Where a 16 mm cable leaves the hard plastic handle of a car charging connector, it would rub on the edge of the hole each time it is bent. Design the part that fills the hole and guards the cable.

Measure from the handle's outer face, along the cable.
- The hole is 20 mm across in a 3 mm wall. It is split through its axis: the two halves of the handle close from the sides.
- Inside, screw bosses begin 7 mm from the outer face.
- A 2.5 mm drain hole, centred 13.8 mm from the cable's axis, must stay open.
- A clamp further in takes the 200 N cable pull. This part sees only bending and handling.
- It is threaded onto the cable before the contacts are fitted.
- The handle may get wet inside, so a watertight joint isn't needed.
- Outdoor use from -25 to +40 °C; 30,000 a year.

Because the handle closes from the sides, the boot can be trapped in the wall and needs no barb to push through. I mould it in TPU, which bends with the cable and resists rubbing.

A groove 3.3 mm wide takes the 3 mm wall. Its neck is 20.5 mm across, so the halves squeeze it by 0.25 mm a side and it doesn't rattle. The inner flange is 23 mm across, 1.5 mm over the hole's edge all round, and ends 5.3 mm in, short of the screw bosses. The outer flange is 24.6 mm across: the drain's near edge lies 12.55 mm from the axis, which leaves 0.25 mm.

The bore is 15.5 mm, a light grip on the 16 mm jacket. Since the boot is threaded on, it can be a closed ring.

Outside, it runs 12 mm along the cable and tapers to 19.2 mm. Two grooves, 1.2 mm wide and up to 1.2 mm deep, make it softer toward the end, so the cable doesn't bend over one hard edge. The gate is on the inner flange, out of sight.

The model, in build123d:

```python
"""Boot."""

from build123d import *

CABLE = 16
ENTRY_D = 20
BOOT_BORE = CABLE - 0.5
BOOT_L = 12


def turn(*profile, mode=Mode.ADD):
    """A body of revolution about z from (radius, z) corners."""
    with BuildSketch(Plane.XZ) as half:
        with BuildLine():
            Polyline(*profile, close=True)
        make_face()
    return revolve(half.sketch, Axis.Z, mode=mode)


bore, neck = BOOT_BORE / 2, ENTRY_D / 2 + 0.25
with BuildPart() as boot:
    turn((bore, -5.3), (11.5, -5.3), (11.5, -3.3), (neck, -3.3), (neck, 0), (12.3, 0), (11.8, 4), (10.6, 4), (10.6, 5.2), (11.5, 5.2),
         (10.9, 8), (9.7, 8), (9.7, 9.2), (10.5, 9.2), (9.6, BOOT_L), (bore, BOOT_L))

result = boot.part
```
